A drone's radio module is soldered to the flight board at one end only, and the rest overhangs. The free end needs a support that calms vibration, mainly at about 157 Hz in a hover.

- Module: 3 g, 15.4 mm wide. It overhangs the flight board by 22.5 mm.
- Its underside is 15.1 mm above a flat deck.
- The deck has windows here. The only bar that runs right across under the overhang lies from 6.3 to 11.5 mm in from the free end.
- Nuts on the deck leave 10 mm free on either side of the module's centre line.
- The support goes in from above before the module is lowered onto it.
- It must not conduct or press hard on the solder joints.
- Three a year.

A rigid post would have to match the 15.1 mm gap exactly or strain the solder joints. Foam takes up the difference, damps the free end and insulates. I cut the pad by laser from 10 mm sheet and stand it on edge, so that the cut sets the height and not the sheet's thickness.

The height is 15.5 mm. The module squeezes it by 0.4 mm, under 3 %, which keeps it in touch without pushing hard. Along the module it measures 15 mm. Set flush with the free end, it covers the whole 5.2 mm bar, overlaps the windows on both sides and still stops 7.5 mm short of the flight board. At 15 mm long and 10 mm thick it stands by itself while the board is lowered. Adhesive holds it at deck and module. The cut corners have a 1 mm radius.

CAD program (CadQuery, mm):

```python
"""Radio pad, drawn flat as it is cut: X runs along the module, and Y is the height in place.

It stands on edge, squeezed between the deck and the radio's free end, which it holds and damps.
"""

import cadquery as cq

RADIO_PAD = (15, 15.5, 10)
FOAM_R = 1


def foam_pad(length, width, thick):
    return (
        cq.Workplane("XY")
        .box(length, width, thick, centered=(True, True, False))
        .edges("|Z")
        .fillet(FOAM_R)
    )


result = foam_pad(*RADIO_PAD)
```
